A small pinion is wanted for the middle of a servo's gear train. It runs on a fixed pin and is turned by a larger wheel on the same axis. Heights are in mm from the thrust face below it.

- Pin: 1.988 mm, hardened, greased; about 1,000 rpm. The shop's grinder can't enter a bore this small.
- Space: a bush face limits it at 3.5.
- Drives a wheel of 37 teeth, module 0.4 mm, 20 degrees, shifted in by 0.5 module, at 9.6 mm centres, from 1.75 to 3.45. Tooth force at stall: 94 N.
- Turned by the web of an unhardened steel wheel, from 0.15 to 1.55. The web may be opened to suit, up to 6 mm across. Torque 0.22 N m in both directions.
- Yearly need: 5,000.

Eleven teeth would be undercut at standard depth, so they are shifted out by half a module. That makes them slender at the top; taking 0.04 mm off the tips widens the land from 0.08 to 0.15 mm.

The same teeth run the whole 3.4 mm length. Over the lower 1.5 mm they are ground down to 4.9 mm and become a stub for a star-shaped hole in the web. The tips centre it, the flanks carry the torque, and the step above gives the web a shoulder. Since the web is soft, the stub can be pressed in.

The pinion is 16MnCr5, turned, hobbed and case-hardened for the 94 N on its flanks. The bore is reamed before hardening and lapped by hand afterwards. It is 2.01 mm, because the press may close it by up to 0.01 mm and the pinion must still turn freely on its pin.

The model, in CadQuery:

```python
"""Second pinion. The end of its stub is z = 0, 0.05 above the thrust face; the levels among the constants count from the underside of the servo's case."""

import math
import cadquery as cq

LEAD_IN = 0.3


class Gear:
    """Involute spur teeth; backlash is this gear's share, and top is taken off the tips, in modules."""

    def __init__(self, module, teeth, shift, backlash, top=0):
        self.module = module
        self.teeth = teeth
        self.shift = shift
        self.backlash = backlash
        self.top = top

    @property
    def pitch_r(self):
        return self.module * self.teeth / 2

    @property
    def tip_r(self):
        return self.pitch_r + self.module * (1 + self.shift - self.top)

    @property
    def root_r(self):
        return self.pitch_r - self.module * (1.25 - self.shift)

    def half_tooth(self, r):
        """Half the angle that a tooth takes at radius r."""
        a = math.radians(PRESSURE_ANGLE)
        b = math.acos(min(1, self.pitch_r * math.cos(a) / r))
        thick = self.module * (math.pi / 2 + 2 * self.shift * math.tan(a)) - self.backlash
        return math.degrees(thick / 2 / self.pitch_r + math.tan(a) - a - math.tan(b) + b)


PRESSURE_ANGLE, SHIFT = 20, 0.5
SLOW_LASH = 0.015
SECOND_PINION = Gear(0.4, 11, SHIFT, SLOW_LASH, 0.1)
FIRST_FACE, SECOND_FACE, THIRD_FACE, OUTPUT_FACE = 0.8, 1.2, 1.7, 3
SECOND_STUB = 4.9
TOOTH_BREAK = 0.1
PRESSED_BORE = 2.01  # before the stub is pressed into the soft web, which may close it by up to 0.01
HUB_WEB = 1.4
FIRST_Z = 13.35
WHEEL_GAP = 0.2
OUTPUT_GAP = 0.25
SECOND_Z = FIRST_Z + FIRST_FACE + WHEEL_GAP
THIRD_PINION_Z = SECOND_Z + SECOND_FACE + WHEEL_GAP
OUTPUT_Z = THIRD_PINION_Z
THIRD_Z = OUTPUT_Z + OUTPUT_FACE + OUTPUT_GAP
TRAIN_TOP = THIRD_Z + THIRD_FACE
HUB_TOP = THIRD_Z - WHEEL_GAP
SECOND_PINION_Z = HUB_TOP - HUB_WEB - 0.1


def polar(r, degrees):
    return r * math.cos(math.radians(degrees)), r * math.sin(math.radians(degrees))


def tooth_gaps(gear, length):
    """All the gaps of a gear, with round roots; a tooth stands on +x."""
    pitch = 360 / gear.teeth
    foot, tip = gear.root_r + gear.module / 4, gear.tip_r + 0.02
    start = max(foot, gear.pitch_r * math.cos(math.radians(PRESSURE_ANGLE)))
    near = [polar(r, gear.half_tooth(r)) for r in (foot, start, (3 * start + 2 * tip) / 5, tip)]
    far = [polar(r, pitch - gear.half_tooth(r)) for r in (foot, start, (3 * start + 2 * tip) / 5, tip)]
    gap = cq.Workplane("XY").moveTo(*near[0]).threePointArc(polar(gear.root_r, pitch / 2), far[0])
    if start > foot:
        gap = gap.lineTo(*far[1])
    gap = (
        gap.threePointArc(far[2], far[3])
        .lineTo(*polar(tip + gear.module, pitch / 2))
        .lineTo(*near[3])
        .threePointArc(near[2], near[1])
        .close()
        .extrude(length)
    )
    return (
        cq.Workplane("XY")
        .polarArray(0, 0, 360, gear.teeth)
        .eachpoint(lambda loc: gap.val().moved(loc))
    )


SECOND_PINION_L = TRAIN_TOP - SECOND_PINION_Z
gear = SECOND_PINION
length = SECOND_PINION_L
stub_d = SECOND_STUB
stub_l = HUB_TOP - SECOND_PINION_Z
bore_d = PRESSED_BORE

bore, stub, c = bore_d / 2, stub_d / 2, TOOTH_BREAK
result = (
    cq.Workplane("XZ")
    .polyline([
        (bore + c, 0),
        (stub - LEAD_IN, 0),
        (stub, LEAD_IN),
        (stub, stub_l),
        (gear.tip_r, stub_l),
        (gear.tip_r, length - c),
        (gear.tip_r - c, length),
        (bore, length),
        (bore, c),
    ])
    .close()
    .revolve(360, (0, 0, 0), (0, 1, 0))
    .cut(tooth_gaps(gear, length))
)
```
